Design the upper half of a handheld 110 V wire stripper's housing, split on the axis; 5,000 a year. From the tool's tip (x), sideways (y) and up (z), in mm, it takes:

- guard, thread M34 x 2, x 51 to 61.5; inside it a head 23.5 across spins
- front bearing 19 x 6, x 64, pulled forward with 20 N
- fan 23 across, x 75 to 88
- button stem 5.4, x 79, y −25; flange 11.4; microswitch 5.8 thick behind
- stator 44 round, 38 over top and bottom flats, x 101 to 126
- brush holders, flange 15 round, y ±18.5 to ±25.8, x 146.5; M12 caps
- rear bearing's rubber cup 22 x 7.5, x 156
- thumbwheel 28 x 4.4, x 205, y 13.5; journal 3.3 up to z 7
- insulating sheet, top at z 10, holes at x 176 and 218
- grommet, hole 10, panel 1.5, x 250

Air enters at the rear and leaves at the fan. Fingers must reach nothing live. The barrel is the handgrip, 60 across at most.

The shell holds live parts and two bearings, and it is gripped all day. I choose flame-retardant, glass-filled nylon, injection moulded, with 2.4 mm walls and mostly 1.4 mm ribs drafted 0.6 degrees.

Button, brush and wheel openings lie on the seam, so the tool needs no slides for them. The cavity forms this half of the guard thread.

The front seat is bored 18.94 mm, which squeezes the bearing by 0.06 mm, and a lip ahead of it takes the 20 N. The cup's seat is 21.6 mm and squeezes the rubber by 0.4 mm.

Six bosses take screws from the other half. Two spigots, 1.2 mm high, and grooves along the seam align the halves.

Air comes in through 2.1 mm grille slots and 2.4 mm cross slots. It passes an 18 mm eye in a baffle and leaves by slots about 3 mm wide, all too narrow for a finger. A wall and a roof part the switch from the fan and its vents.

CAD program (build123d, mm):

```python
"""Upper shell."""

import functools
import math
from build123d import *

LENGTH = 250
BARREL_R, GRIP_R, TAIL_R, FACE_R = 26.5, 25.3, 15.5, 20
NOSE_X, FACE_X, BARREL_X, STEP_X, STEP_L, DOME_X = 51, 63, 70, 134.5, 2.5, 220.5
NOSE_D, NOSE_PITCH, NOSE_END, NOSE_BORE, NECK_D, NECK_ROUND = 34, 2, 61.5, 27.5, 31.4, 1  # guard thread M34 x 2, half on each shell, and the relief behind it
THREAD_X, THREAD_TURNS, THREAD_DEPTH, THREAD_ROOT = 48.9, 7, 1.15, 0.3  # its groove crosses the far seam at THREAD_X
WALL, RIB, DRAFT = 2.4, 1.4, 0.6
LEAN = 0.05  # slope of the end faces, for draft
FLAT_X, FLAT_Z, RAMP_ANGLE, CROWN_R = 171, 19.3, 30, 22.6  # flat round the rear grille, and the crown that rises from it
LABEL_X, LABEL_L, LABEL_W, LABEL_DEPTH = 106, 38.5, 29, 0.6
VENT_XS, VENT_Y, VENT_L, VENT_W = (76.8, 82.3), 12.7, 16, 3
CROSS_VENTS, CROSS_VENT_W = ((166.2, 15.5), (170.8, 18.5)), 2.4  # place and length
GRILLE_X, GRILLE_PITCH, GRILLE_W, GRILLE_COUNT, GRILLE_DEPTH, GRILLE_OPEN, GRILLE_END = 176.5, 3.5, 2.1, 6, 0.8, (182, 213), 227.5
SCREWS = [(x, side * y) for x, y in ((69, 16), (170, 17), (228.5, 14.5)) for side in (1, -1)]
SCREW_D = 2.9
SCREW_L = 9.5
SHELL_SCREW_L = 13
PILOT_D = 2.4
BOSS_D = 6.2
WELL_D = 6.2
SPIGOT_H = 1.2
LIPS = ((93, 132, BARREL_R), (93, 132, -BARREL_R), (173, 185, GRIP_R), (173, 219, -GRIP_R))  # from, to, outer face
LIP_W, LIP_H = 1.1, 1.5
BEARING_XS = (64, 156)
BEARING_D = 19
BEARING_W = 6
BEARING_LIP = 15.5
SEAT_SQUEEZE = 0.06
CUP_D = 22
CUP_L = 7.5
CUP_SQUEEZE = 0.4
FLOAT = 0.1
CORE_X = 101
CORE_L = 25
STATOR_R = 22
STATOR_FLAT = 19
BAFFLE_X = 90.5
BAFFLE_EYE = 18
BRUSH_X = 146.5
SHANK_W = 8.6
HOLDER_Y = 18.5
HOLDER_END = 25.8
HOLDER_D = 15
BRUSH_THREAD = 12
BRUSH_BOSS_D = 16.5
BRUSH_BOSS_Y = 27.4
BUTTON_X = 79
BUTTON_D = 5.4
BUTTON_BOSS_D = 14.5
BUTTON_BOSS_Y = 28.2
BUTTON_SEAT, BUTTON_FLANGE_D, BUTTON_FLANGE_T, STROKE, PLUNGER_STROKE = 25, 11.4, 1.2, 1.4, 0.8  # the switch trips half way through its plunger's stroke
SWITCH_T = 5.8
SWITCH_PITCH = 6.5
SWITCH_FREE = 5.9
PLUNGER_X = -1.5
SHROUD_Y, SHROUD_T, SHROUD_Z, VENT_FLOOR = -13, 1.2, 10.2, 11.5  # a wall and a roof shut the switch off from fan and vents
BUTTON_STOP = BUTTON_SEAT - BUTTON_FLANGE_T - STROKE
SWITCH_X, SWITCH_Y = BUTTON_X - PLUNGER_X, BUTTON_STOP + PLUNGER_STROKE - SWITCH_FREE
WHEEL_X = 205
WHEEL_Y = 13.5
WHEEL_D = 28
WHEEL_W = 4.4
BEZEL_L, BEZEL_W, BEZEL_Y, SCOOP_Y = 38, 14, 27.1, 24.6
JOURNAL_D = 3.4
BOARD_Z = -7.6
BOARD_SCREWS, BOARD_RESTS = ((181, 15), (218, -15)), ((181, -15), (219, 15))
SHIELD_T = 0.5
SHIELD_Z = 9.5
SHIELD_SCREWS = ((176, 0), (218, 0))
LEAD_D, NOTCH_W, NOTCH_MOUTH, NOTCH_RIB = 1.4, 1.2, 1, 5
NOTCHES = {"baffle": (BAFFLE_X, -18, -6), "stator": (CORE_X + CORE_L + 2.5, -22.5, -4.9),
           "near": (BEARING_XS[1] + 2, -14.6, -3.5), "far": (BEARING_XS[1] + 2, 14.6, -2.5)}  # the middle of the pair; the last two flank the rear bearing
GROMMET_HOLE = 10
GROMMET_GROOVE = 1.5
CLAMP_X = 241
CLAMP_Y = 8
CLAMP_BORE = 6.3
LOW = (Align.CENTER, Align.CENTER, Align.MIN)
HIGH = (Align.CENTER, Align.CENTER, Align.MAX)


def turned(*points):
    """A round body about x, from its outline (x, r)."""
    with BuildPart() as body:
        with BuildSketch():
            Polygon(*points, align=None)
        revolve(axis=Axis.X)
    return body.part


def rod(x0, x1, d):
    return Solid.make_cylinder(d / 2, x1 - x0, Plane((x0, 0, 0), x_dir=(0, 0, -1), z_dir=(1, 0, 0)))


def side_rod(x, y0, y1, d0, d1=None):
    """A cylinder or cone across the tool, with its axis in the seam."""
    plane = Plane((x, y0, 0), x_dir=(1, 0, 0), z_dir=(0, y1 - y0, 0))
    return Solid.make_cone(d0 / 2, d1 / 2, abs(y1 - y0), plane) if d1 else Solid.make_cylinder(d0 / 2, abs(y1 - y0), plane)


def rib(x, y, long, wide, tip=0, root=BARREL_R + 1, draft=DRAFT):
    """A drafted block of that size at its tip, which grows toward its root."""
    grow = 2 * abs(root - tip) * math.tan(math.radians(draft))
    with BuildPart() as block:
        with BuildSketch(Plane.XY.offset(root)):
            with Locations((x, y)):
                Rectangle(long + grow, wide + grow)
        extrude(amount=tip - root, taper=draft)
    return block.part


def post(x, y, d, tip=0, root=BARREL_R + 1):
    """A drafted round post of that size at its tip."""
    way = Plane((x, y, tip), z_dir=(0, 0, root - tip))
    return Solid.make_cone(d / 2, d / 2 + abs(root - tip) * math.tan(math.radians(DRAFT)), abs(root - tip), way)


def crown(inset):
    """The swelling under the rear grille."""
    r = CROWN_R - inset
    with BuildPart() as body:
        with BuildSketch():
            with BuildLine():
                Polyline((DOME_X + r, 0), (STEP_X, 0), (STEP_X, r), (DOME_X, r))
                RadiusArc((DOME_X, r), (DOME_X + r, 0), r)
            make_face()
        revolve(axis=Axis.X, revolution_arc=180)
    return body.part


def half_body(inset):
    """Half of the housing's outside (inset 0), or of the room inside it (inset WALL)."""
    barrel, grip, tail = (r - inset for r in (BARREL_R, GRIP_R, TAIL_R))
    neck = (DOME_X + math.sqrt(grip**2 - tail**2), tail)
    if inset:
        front = [(FACE_X + inset - LEAN * FACE_R, 0), (FACE_X + inset, FACE_R - 1), (BARREL_X + 1, barrel)]
        back = [(LENGTH - inset - 0.4, tail), (LENGTH - GROMMET_GROOVE, GROMMET_HOLE / 2), (LENGTH - GROMMET_GROOVE, 0)]
    else:
        lead_in = (NOSE_D - NECK_D) / 2
        front = [(NOSE_X - LEAN * NECK_D / 2, 0), (NOSE_X, NECK_D / 2), (NOSE_X + lead_in, NOSE_D / 2), (NOSE_END - lead_in, NOSE_D / 2), (NOSE_END, NECK_D / 2),
                 (FACE_X - LEAN * lead_in, NECK_D / 2), (FACE_X + LEAN * (FACE_R - NOSE_D / 2), FACE_R), (BARREL_X, barrel)]
        back = [(LENGTH - LEAN * (tail - GROMMET_HOLE / 2), tail), (LENGTH + LEAN * GROMMET_HOLE / 2, 0)]
    step = STEP_X - inset / 4
    with BuildPart() as body:
        with BuildSketch() as outline:
            with BuildLine():
                Polyline(neck, *back, *front, (step, barrel), (step + STEP_L, grip), (DOME_X, grip))
                RadiusArc((DOME_X, grip), neck, grip)
            make_face()
            if not inset:
                fillet(outline.vertices().sort_by_distance((*back[0], 0))[0], 1.5)
                fillet(outline.vertices().filter_by_position(Axis.X, NOSE_END, FACE_X).group_by(Axis.Y)[0], NECK_ROUND)
        revolve(axis=Axis.X, revolution_arc=180)
        with BuildPart(mode=Mode.SUBTRACT):  # ramp and flat round the crown
            x, z = FLAT_X - inset / 4, FLAT_Z - inset
            run = 10 / math.tan(math.radians(RAMP_ANGLE))
            with BuildSketch(Plane.XZ):
                Polygon((x, z), (LENGTH, z), (LENGTH, z + 10), (x - run, z + 10), align=None)
            extrude(amount=BARREL_R, both=True)
            add(crown(inset), mode=Mode.SUBTRACT)
        if inset:  # round where ramp and flat meet the wall
            middles = [(edge, edge @ 0.5) for edge in body.edges()]
            on_wall = [(edge, at) for edge, at in middles if Vector(max(at.X - DOME_X, 0), at.Y, at.Z).length > grip - 0.1]
            rim = [edge for edge, at in on_wall if at.X > x - run and at.Z > z - 0.1]
            fillet(rim, WALL / 2)
    return body.part


def thread_groove(lower):
    """The half turns of the guard thread's groove in one shell; each runs out through the seam at both ends."""
    flank, past = (THREAD_DEPTH + 0.2) * math.tan(math.radians(30)), 0.05
    with BuildPart() as groove:
        with BuildLine():
            Helix(NOSE_PITCH, (0.5 + 2 * past) * NOSE_PITCH, NOSE_D / 2)
        with BuildSketch(Plane.XZ):
            root, mouth = NOSE_D / 2 - THREAD_DEPTH, NOSE_D / 2 + 0.2
            Polygon((root, -THREAD_ROOT / 2), (mouth, -THREAD_ROOT / 2 - flank), (mouth, THREAD_ROOT / 2 + flank), (root, THREAD_ROOT / 2), align=None)
        sweep(is_frenet=True)
    turns = [k + lower / 2 - past for k in range(THREAD_TURNS - lower)]
    return [Plane.YZ.offset(THREAD_X + turn * NOSE_PITCH) * Rot(0, 0, 360 * turn) * groove.part for turn in turns]


@functools.cache
def shell_room(lower):
    """All that is hollow in a half shell, seen from the seam: the room less its ribs and bosses, with seats and openings."""
    front, rear = BEARING_XS
    cup_ribs = (rear + 2, rear + CUP_L)
    with BuildPart() as room:
        add(half_body(WALL))
        with BuildPart(mode=Mode.SUBTRACT):  # ribs and bosses
            add(rib(front + BEARING_W, 0, WALL, 2 * BARREL_R))
            add([rib(front + BEARING_W / 2, side * BEARING_D / 4, BEARING_W, RIB) for side in (1, -1)])
            add([rib(x - BOSS_D / 2, y, BOSS_D / 2, BOSS_D - WALL) for x, y in SCREWS[:2]])
            add([rib(x, 0, WALL, CUP_D + 3) for x in cup_ribs])
            add([rib(sum(cup_ribs) / 2, side * CUP_D / 3, cup_ribs[1] - cup_ribs[0], RIB) for side in (1, -1)])
            for x in (CORE_X, CORE_X + CORE_L):
                add(rib(x, 0, WALL, 34))
            add(rib(BAFFLE_X, 0, RIB, 2 * BARREL_R))
            add(rib((front + BEARING_W + BAFFLE_X) / 2, SHROUD_Y, BAFFLE_X - front - BEARING_W, SHROUD_T))
            add(rib(sum(VENT_XS) / 2, SHROUD_Y - 6, VENT_XS[1] - VENT_XS[0] + VENT_W + 2 * SHROUD_T, 13.6, SHROUD_Z, draft=3))
            for side in (1, -1):
                add(rib(BRUSH_X, side * (HOLDER_Y - 0.15 - RIB / 2), HOLDER_D, RIB))
                add(rib(SWITCH_X + side * SWITCH_PITCH / 2, -SWITCH_Y - 3.7, 1.9, 10, SWITCH_T / 2 + (0 if lower else 0.15)))
            for x, y in SCREWS:
                add(post(x, y, WELL_D + 2 * RIB if lower else BOSS_D))
            for x, y in SCREWS[2:]:
                add(rib(x, y + math.copysign(6, y), RIB, 12, 2))
            if lower:
                add(rib(CLAMP_X, 0, WALL, 2 * TAIL_R))
                add([rib(x, y, RIB, NOTCH_RIB) for x, y, _ in NOTCHES.values()])
                add(rib(VENT_XS[0] - 3.8, SHROUD_Y - 6.4, 3, 12.8, SHROUD_Z))  # joins the switch's roof to the screw's well
                add([post(CLAMP_X, y, BOSS_D) for y in (CLAMP_Y, -CLAMP_Y)])
                add([post(x, y, BOSS_D, -BOARD_Z) for x, y in BOARD_SCREWS])
                add([post(x, y, 2.4, -BOARD_Z) for x, y in BOARD_RESTS])
            else:
                add(post(WHEEL_X, WHEEL_Y, JOURNAL_D + 2.8, WHEEL_W / 2 + 0.3))
                add([post(x, y, BOSS_D, SHIELD_Z + SHIELD_T) for x, y in SHIELD_SCREWS])
        add(turned((NOSE_X - 3, 0), (NOSE_X - 3, NOSE_BORE / 2), (NOSE_END, NOSE_BORE / 2), (NOSE_END + 1.5, 0)))  # room for the head
        add(rod(front - 0.05, front + BEARING_W + 0.05, BEARING_D - SEAT_SQUEEZE))  # seat for the front bearing 626, which the front screws draw shut
        add(rod(rear, rear + CUP_L + FLOAT, CUP_D - CUP_SQUEEZE))  # seat for the rear bearing's cup
        add([rod(x - 2, x + BEARING_W + 3.5, BEARING_LIP) for x in BEARING_XS])
        with BuildSketch(Plane.YZ.offset(CORE_X - 0.1)):
            Circle(STATOR_R)
            Rectangle(2 * BARREL_R, 2 * STATOR_FLAT, mode=Mode.INTERSECT)
        extrude(amount=CORE_L + 0.2)
        add([rod(CORE_X - 2, CORE_X - 0.1, 2 * STATOR_FLAT + 2), rod(CORE_X + CORE_L + 0.1, CORE_X + CORE_L + 2, 2 * STATOR_FLAT + 2)])
        add(rod(BAFFLE_X - 1.2, BAFFLE_X + 1.2, BAFFLE_EYE))
        for side in (1, -1):
            add(rib(BRUSH_X, side * (HOLDER_Y - 1), SHANK_W + 0.1, 3, SHANK_W / 2 + 0.05, -1))
            add(side_rod(BRUSH_X, side * (HOLDER_Y - 0.05), side * (HOLDER_END + 0.05), HOLDER_D + 0.1))
            add(side_rod(BRUSH_X, side * HOLDER_END, side * (BRUSH_BOSS_Y + 2), BRUSH_THREAD + 0.4))
        add(side_rod(BUTTON_X, -BUTTON_STOP, -BUTTON_SEAT, BUTTON_FLANGE_D + 1.2))  # the flange stops on the switch's ribs
        add(side_rod(BUTTON_X, -BUTTON_SEAT, -BUTTON_BOSS_Y - 2, BUTTON_D + 0.2))
        add(post(WHEEL_X, WHEEL_Y, WHEEL_D + 1, WHEEL_W / 2 + 0.4, -1))
        with BuildSketch(Plane.XZ.offset(-SCOOP_Y)):  # scoop for the thumb
            with Locations((WHEEL_X, 0)):
                Trapezoid(BEZEL_L - 11, WHEEL_W / 2 + 1.5, 85, align=LOW[1:])
        with BuildSketch(Plane.XZ.offset(-BEZEL_Y - 2)):
            with Locations((WHEEL_X, 0)):
                Trapezoid(BEZEL_L + 2, BEZEL_W / 2, 85, align=LOW[1:])
        loft()
        add(rod(LENGTH - 3, LENGTH + 2, GROMMET_HOLE))
        if lower:
            add(rod(CLAMP_X - 2, CLAMP_X + 2, CLAMP_BORE))
            for x, y, z in NOTCHES.values():  # a slot with a flared mouth
                add([rib(x, y, WALL, NOTCH_W, LEAD_D - z, -1), rib(x, y, WALL, NOTCH_W - 0.2, NOTCH_MOUTH, -0.5, 25)])
            add([post(x, y, BOSS_D + 0.3, SPIGOT_H, -1) for x, y in SCREWS[:1] + SCREWS[-1:]])
            add([post(CLAMP_X, y, PILOT_D - 0.1, SCREW_L - 1, -1) for y in (CLAMP_Y, -CLAMP_Y)])
            add([post(x, y, PILOT_D - 0.1, SCREW_L - BOARD_Z - 0.6, 0) for x, y in BOARD_SCREWS])
        else:
            add([post(x, y, PILOT_D - 0.15, SHELL_SCREW_L, -1) for x, y in SCREWS])
            add([post(WHEEL_X, WHEEL_Y, JOURNAL_D + 0.3, 15, 0)])
            add([post(x, y, PILOT_D - 0.1, SHIELD_Z + SCREW_L + 0.6, SHIELD_Z) for x, y in SHIELD_SCREWS])
            for x0, x1, y in LIPS:
                add(rib((x0 + x1) / 2, y - math.copysign(WALL - LIP_W / 2 + 0.2, y), x1 - x0 + 0.4, LIP_W + 0.6, LIP_H + 0.2, -1))
    return room.part


def half_shell(lower):
    with BuildPart() as shell:
        add(half_body(0))
        for side in (1, -1):
            add(side_rod(BRUSH_X, side * (GRIP_R - 2.2), side * BRUSH_BOSS_Y, BRUSH_BOSS_D + 2, BRUSH_BOSS_D))
        add(side_rod(BUTTON_X, -BARREL_R + 2, -BUTTON_BOSS_Y, BUTTON_BOSS_D + 1, BUTTON_BOSS_D))
        add(rib(WHEEL_X, BEZEL_Y - 2.1, BEZEL_L - 0.2, 4, BEZEL_W / 2, 0, 1))  # frame round the thumbwheel
        split(bisect_by=Plane.XY)
        with BuildPart(mode=Mode.SUBTRACT) as label:
            with BuildSketch():
                with Locations((LABEL_X, 0)):
                    RectangleRounded(LABEL_L, LABEL_W, 2.5)
            extrude(amount=BARREL_R + 1)
            add(rod(BARREL_X, STEP_X, 2 * (BARREL_R - LABEL_DEPTH)), mode=Mode.SUBTRACT)
            chamfer(label.faces().filter_by(GeomType.CYLINDER).sort_by(SortBy.AREA)[-1].edges(), 1.5 * LABEL_DEPTH)
        with BuildPart(mode=Mode.SUBTRACT):  # grooves of the rear grille
            with BuildSketch():
                with Locations(((GRILLE_X + LENGTH) / 2, 0)), GridLocations(0, GRILLE_PITCH, 1, GRILLE_COUNT):
                    SlotOverall(LENGTH - GRILLE_X, GRILLE_W)
                with Locations((GRILLE_END - 40, 0)):
                    SlotOverall(80, (GRILLE_COUNT + 0.5) * GRILLE_PITCH, mode=Mode.INTERSECT)
            extrude(amount=BARREL_R)
            add(crown(GRILLE_DEPTH), mode=Mode.SUBTRACT)
        if not lower:  # air inlets; under the board the grille is blind
            with BuildSketch(Plane.XY.offset(FLAT_Z - WALL - 0.5)):
                with Locations((sum(GRILLE_OPEN) / 2, 0)), GridLocations(0, GRILLE_PITCH, 1, GRILLE_COUNT):
                    Rectangle(GRILLE_OPEN[1] - GRILLE_OPEN[0], GRILLE_W)
                for x, long in CROSS_VENTS:
                    with Locations((x, 0)):
                        SlotOverall(long, CROSS_VENT_W, rotation=90)
            extrude(amount=10, mode=Mode.SUBTRACT)
        with BuildSketch(Plane.XY.offset(BARREL_R)):  # air outlets round the fan
            with Locations([(x, y) for x in VENT_XS for y in (VENT_Y, -VENT_Y)]):
                SlotOverall(VENT_L + 0.2, VENT_W + 0.1, rotation=90)
        extrude(amount=VENT_FLOOR - BARREL_R, taper=1, mode=Mode.SUBTRACT)
        add(shell_room(lower), mode=Mode.SUBTRACT)
    return shell.part


@functools.cache
def make_upper_shell():
    with BuildPart() as shell:
        add(half_shell(False))
        add(thread_groove(False), mode=Mode.SUBTRACT)
        with Locations(*SCREWS[:1], *SCREWS[-1:]):  # two spigots set the halves to each other
            Cylinder(BOSS_D / 2, SPIGOT_H, align=HIGH)
            Cylinder(SCREW_D / 2 + 0.15, SPIGOT_H, align=HIGH, mode=Mode.SUBTRACT)
    return shell.part


result = make_upper_shell()
```
